An adjusting screw on the front of a pneumatic drive must stay put under repeated blows, and its thread must not leak. This part locks the screw and presses the seal.

- Screw: M6 × 0.5.
- Seal: a bonded washer whose steel ring is 7.8 mm inside and 9.6 mm outside, lying on the body's face. The part must press on that steel.
- With the screw fully in, 8.6 mm of it stands out beyond the washer.
- A second screw with the same fittings stands 15 mm away, and a spanner must fit between.
- Tightening torque 1 N m; slackened at every readjustment.
- Indoor air with oil mist, 6,000 a year.

A hexagon of 8 mm across flats leaves spanner room beside the neighbour, but its flats would overlap the washer's 7.8 mm steel ring by only 0.1 mm. The nut therefore has a round collar, 9.3 mm in diameter and 1.3 mm high. Inside its 0.4 mm edge radius an 8.5 mm face presses on the steel all round.

At 1 N m the clamping force is about 1 / (0.2 × 0.006) = 830 N. With the fine 0.5 mm pitch a height of 3.8 mm gives seven turns of thread. That is ample, and 4.8 mm of screw still shows at the innermost setting.

The material is stainless 303, which cuts and taps cleanly. The hexagon is milled on the end of a bar, which is then turned, tapped and parted. The outer end of the thread is countersunk to 6.6 mm so that it starts easily.

The model, in build123d:

```python
"""Lock nut. The collar stands on z = 0."""

from build123d import *

EDGE = 0.2
STOP_D = 6
NUT_AF, NUT_H, COLLAR_D, COLLAR_H, COLLAR_R, NUT_SINK = 8, 3.8, 9.3, 1.3, 0.4, 6.6  # a thin jam nut, tightened to 1 N m


def turned(points, plane=Plane.XY):
    """A solid of revolution about the plane's normal, from (radius, height) corners."""
    with BuildPart(mode=Mode.PRIVATE) as solid:
        with BuildSketch(Plane.XZ):
            with BuildLine():
                Polyline(*points, close=True)
            make_face()
        revolve(axis=Axis.Z)
    return plane * solid.part


r = COLLAR_D / 2
with BuildPart() as nut:
    add(turned([
        (STOP_D / 2, 0), (r, 0), (r, NUT_H - EDGE), (r - EDGE, NUT_H), (NUT_SINK / 2, NUT_H), (STOP_D / 2, NUT_H - (NUT_SINK - STOP_D) / 2),
    ]))
    fillet(nut.faces().sort_by(Axis.Z)[0].outer_wire().edges(), COLLAR_R)
    with BuildSketch(Plane.XY.offset(COLLAR_H)):
        Circle(COLLAR_D)
        RegularPolygon(NUT_AF / 2, 6, major_radius=False, mode=Mode.SUBTRACT)
    extrude(amount=NUT_H, mode=Mode.SUBTRACT)

result = nut.part
```
